This part carries the spindle of a wall sander's 225 mm disc, 150 a year. Measure from the outer face of the belt case's 4 mm lid, which has a 42.3 mm hole and four M4 clearance holes on a 54 mm circle. The spindle's 15 mm journal runs from 9 mm inside that face to a shoulder 38 mm outside it; beyond the shoulder it is 19 mm, for a seal. The plastic dust shroud also sits at 38 mm: 3 mm thick, with a 40 mm hole and four M4 screws on 54 mm, turned 45° from the lid's. The wall may press 80 N on the disc's rim, at up to 1,800 rpm in plaster dust.

80 N at the rim tilts the spindle with 80 × 0.1125 = 9 N m, so the bearings should stand well apart on the journal. Two sealed 6002 bearings, 33 mm between centres, then take about 270 N each from this, a tenth of their static rating. The front one ends at the spindle's shoulder, and the rear one sits in a pilot that passes through the lid.

Everything is round, so the part is turned from 6061 aluminium, which keeps the moving head light. Both seats are 32.03 mm, for bonded bearings, with a 28 mm bore between them as shoulders.

A 42 mm pilot centres it in the lid, and a 39.7 mm nose centres the shroud. The nose holds a 19 × 32 × 7 lip seal in front of the bearing, towards the dust. The 66 mm body leaves 4 mm of metal outside the M4 threads, which are 11 mm deep at both ends.

CAD program (CadQuery, mm):

```python
"""Spindle housing. The outer face of the belt case's lid is at z = 180, and +z points toward the disc."""

import cadquery as cq

BOND = 0.03
CASE_Z = (130, 176)
LID_T = 4
BEARING_6002 = (15, 32, 9)
HUB_D = 66
HUB_L = 38
HUB_PILOT = 42
HUB_PCD = 54
NOSE_D = 40
NOSE_L = 8
HUB_Z = CASE_Z[1] + LID_T
SHROUD_Z = HUB_Z + HUB_L


def spun(profile):
    """A profile of (diameter, z), revolved about z."""
    points = [(d / 2, z) for d, z in profile]
    return cq.Workplane("XZ").polyline(points).close().revolve(360, (0, 0, 0), (0, 1, 0))


BEARING_Z = (HUB_Z - 4, SHROUD_Z - BEARING_6002[2])

_, outer, wide = BEARING_6002
rear, front, seat = *BEARING_Z, outer + BOND
housing = spun([
    (seat, rear), (HUB_PILOT, rear), (HUB_PILOT, HUB_Z), (HUB_D, HUB_Z), (HUB_D, SHROUD_Z), (NOSE_D - 0.3, SHROUD_Z),
    (NOSE_D - 0.3, SHROUD_Z + NOSE_L), (seat, SHROUD_Z + NOSE_L), (seat, front), (outer - 4, front), (outer - 4, rear + wide), (seat, rear + wide),
])
housing = housing.faces("<Z or >Z").edges().chamfer(0.5)
housing = housing.edges(cq.selectors.RadiusNthSelector(-1)).edges(">Z").chamfer(0.5)

rear_holes = cq.Workplane("XY", origin=(0, 0, HUB_Z)).polarArray(HUB_PCD / 2, 45, 360, 4).circle(4 / 2).extrude(11)
front_holes = cq.Workplane("XY", origin=(0, 0, SHROUD_Z)).polarArray(HUB_PCD / 2, 0, 360, 4).circle(4 / 2).extrude(-11)

result = housing.cut(rear_holes).cut(front_holes)
```
